Staff must see from across a dim room that a medical robot is live. This part is the red window of a status light, and each robot has four, so 100 are needed a year. Behind each lies a red LED tape, 50 mm long, 5 wide and 2 thick. In two places the window sits in a 2.5 mm plastic cover, with the tape's face 3.5 mm below the outer surface. In the other two it sits in a 3 mm wall, and the tape is stuck to its back. The window carries no load, is wiped with disinfectant, and must leave no ledge that holds dirt.

One piece should serve all four places. Red acrylic passes the LEDs' light and still looks red when they are off. It is laser-cut from 3 mm sheet, which needs no tool and leaves a clear edge. But the cut also leaves stress in that edge, and alcohol would craze it with fine cracks that hold dirt. So the windows must be annealed at 80 °C for two hours and cooled slowly before they are bonded in, and the cleaning instructions must ask for a disinfectant without alcohol.

At 60 mm the window is 5 mm longer than the tape at each end, so no LED lies hidden behind the wall round it. Its width matches the tape's 5 mm. The 3 mm thickness fills the thicker wall. In the 2.5 mm cover it reaches 0.5 mm further in and still clears the tape by 0.5. The ends are full half-circles, so the opening round it has no corners to clean. It is bonded in flush to within 0.3 mm.

The model, in OpenSCAD:

```openscad
// Light strip.

$fn = 96;

STRIP = [60, 5, 3];  // short light guides: length, width, thickness

// An oblong that goes depth down from z = 0.
module slot(length, width, depth) {
    translate([0, 0, -depth])
        linear_extrude(depth)
            hull()
                for (side = [-1, 1])
                    translate([side * (length - width) / 2, 0])
                        circle(d = width);
}

slot(STRIP[0], STRIP[1], STRIP[2]);
```
